A robot's side covers are 2 mm steel sheets of about 6 kg that stand on their lower edge on a painted steel deck. Each time a cover is put back, that thin edge lands on the paint. We want a small doubler for the edge, at two places on each of two covers, so 800 a year.

It lies flat on the cover's outer face and ends level with the lower edge. The deck reaches only 4 mm beyond that face at the tighter place, and the doubler must not overhang it. The cover is coated after the doubler is on. People brush past, so no sharp corners.

The doubler is a flat tab of 2 mm DC01, 26 wide and 32 high. Between its rounded lower corners, over 18 mm, it doubles the edge that meets the deck from 2 to 4 mm, of which 3.5 mm lands once the tab's outer edge is broken, and still stays 2 mm inside the deck's rim. The rest of the cover's edge, which is about 900 mm long, still lands on the paint 2 mm thick.

The same steel and thickness as the cover make it easy to weld without burning through one side, and the tabs can be cut by laser from the offcuts of the covers. The corners are rounded to 4 mm, so they don't catch clothing. The program leaves the edges round the outer face square, where powder coat thins, so they must be broken by 0.5 mm after the tab is welded on and before the cover is coated. There are no holes or bends, so the tab can't be fitted the wrong way round.

CAD program (CadQuery, mm):

```python
"""Panel lug, drawn lying down: y runs up the cover from its lower edge, and z out from its face."""

import cadquery as cq

SKIN_T = 2


lug = (
    cq.Workplane("XY")
    .box(26, 32, SKIN_T, centered=(True, False, False))
    .edges("|Z")
    .fillet(4)
)

result = lug
```
